Type, range and supply voltage have to be readable on a vacuum gauge for as long as it serves. The only free metal is a cylindrical band, 48 mm in diameter and 11.5 mm high, with a 0.3 mm chamfer at one edge and a cone falling away at the other. The text should be taken in from one side without turning the gauge. The surface is wiped with alcohol, gets splashed, and reaches 60 °C in service and 70 °C when the gauge is baked out. The yearly number is 2,000.

Polyester film keeps its size and stands alcohol and splashes, where paper would not. At 0.15 mm it bends easily round a 24 mm radius and stays down with its own adhesive.

The length of 32 mm covers 76° of the band (32/24 rad), so all of it faces a reader on one side. The height of 8.5 mm leaves 1.5 mm of bare metal at either edge; the film never runs over the chamfer or the cone, where it would start to peel.

Corners have a 1 mm radius because a sharp one lifts first when wiped. The outline is laser-cut from film, which needs no cutting die at this volume.

The model, in CadQuery:

```python
"""Label."""

import math
import cadquery as cq

BAND_D = 48
LABEL_L = 32
LABEL_W = 8.5
LABEL_T = 0.15
LABEL_CORNER = 1

chord = BAND_D * math.sin(LABEL_L / (BAND_D + LABEL_T))
outline = (
    cq.Workplane("XZ")
    .center(0, LABEL_W / 2)
    .rect(chord, LABEL_W)
    .extrude(BAND_D)
    .edges("|Y")
    .fillet(LABEL_CORNER)
)
patch = cq.Workplane("XY").cylinder(3 * LABEL_W, BAND_D / 2).intersect(outline)
label = patch.faces("<Y").val().thicken(LABEL_T)

result = cq.Workplane(obj=label)
```
